Motor and braking-resistor cables leave the top of a servo drive and disturb nearby signals unless their screens are earthed there. Design the part that leads both screens' current into the drive's chassis.

The datum is midway between two M4 threads in the drive's top, 70 mm apart in a row. Both cables rise vertically beside that row. The motor cable, 8.5 mm thick, is 54 mm along the row one way and 23 mm to the side. The resistor cable, 7.6 mm thick, is 54 mm the other way and 22.5 mm to the same side.

Each is held by a bare metal clip, 12 mm wide and 0.75 mm thick, with an M4 screw 11 mm from the cable's axis. Leave 55 mm below the clips for the cores. The cabinet's roof is 101 mm above the drive.

It carries only the cables. Plan for 150 a year, indoors.

The screens need a short metal path to the chassis, with no paint in it. An angle of 3.04 mm galvanised DX51D, laser-cut and folded once, gives that. It stays bare, so clips and drive touch zinc.

The foot is 26 mm long, with two 4.5 mm holes on the drive's threads. They lie 18 mm from the upright's outer face. That face is then 23 - 18 = 5 mm from the motor cable's axis, which is the cable's radius plus the clip's 0.75 mm. Both cables run straight up without being bent.

The upright is 74 mm high. The clips' screws sit 65 mm up, so a 12 mm clip starts at 59 mm and leaves the cores their room.

The clips point outward from threads at 54 - 11 = 43 mm either side of the middle. These are tapped M4, so no nuts are needed. A length of 128 mm backs both clips fully.

The part in build123d (millimetres):

```python
"""Shield plate. Stands on the drive's chassis, and leads the screen currents of motor and resistor cable straight back to it.

The origin lies on the drive's top, at the middle of the upright's outer face. The brief's datum is at x = 18, and the row of threads runs along y."""

from build123d import *

SIDES = (-1, 1)
UP = Rot(0, 0, 0)
LEFT = Rot(90, -90, 0)
CLEAR = {3: 3.4, 4: 4.5, 5: 5.5, 6: 6.6, 8: 9, 10: 11, 12: 13.5, 16: 18}
skin_r = 3
front_entry = (0, 473, 346)
resistor_y = 581
clip_reach = 11
shield_t = 3.04
shield_foot = 26
shield_h = 74
shield_l = 128
shield_clip_z = 65
shield_y = (front_entry[1] + resistor_y) / 2
shield_holes = [(18, s * 35) for s in SIDES]


def outline(points, plane=Plane.XY):
    """A sketch through corners (u, v) or (u, v, radius)."""
    with BuildSketch(plane) as shape:
        with BuildLine():
            Polyline(*[p[:2] for p in points], close=True)
        make_face()
        for u, v, radius in (p for p in points if len(p) == 3):
            fillet(shape.vertices().sort_by_distance((u, v, 0))[0], radius)
    return shape.sketch


def folded(path, t):
    """Corners of a bent sheet's section. The path is one face, with the inside radius at each bend; the metal lies to its left."""
    ways = [(Vector(*b[:2]) - Vector(*a[:2])).normalized() for a, b in zip(path, path[1:])]
    near, far = [], []
    for point, a, b in zip(path, [ways[0], *ways], [*ways, ways[-1]]):
        other = Vector(*point[:2]) + Vector(-a.Y - b.Y, a.X + b.X) * (t / (1 + a.dot(b)))
        turns_left = a.cross(b).Z > 0
        near.append((*point[:2], *(r + t * turns_left for r in point[2:])))
        far.append((other.X, other.Y, *(r + t * (not turns_left) for r in point[2:])))
    return near + far[::-1]


def disc(d, z0, z1, places=(UP,), mode=Mode.ADD):
    with Locations(*[p * Pos(0, 0, (z0 + z1) / 2) for p in places]):
        Cylinder(d / 2, z1 - z0, mode=mode)


def drill(places, d, depth):
    """Holes from each place, against its z."""
    disc(d, -depth, 0, places, Mode.SUBTRACT)


def spots(place, points):
    return [place * Pos(*p) for p in points]


clip_threads = [Pos(0, y - shield_y, shield_clip_z) * LEFT * Rot(0, 0, 90 - 90 * s) * Pos(clip_reach, 0) for s, y in zip(SIDES, (front_entry[1], resistor_y))]

with BuildPart() as part:
    extrude(outline(folded([(0, shield_h), (0, 0, skin_r), (shield_foot, 0)], shield_t), Plane.XZ), shield_l / 2, both=True)
    drill(spots(Pos(0, 0, shield_t), shield_holes), CLEAR[4], shield_t)
    drill(clip_threads, 4, shield_t)

result = part.part
```
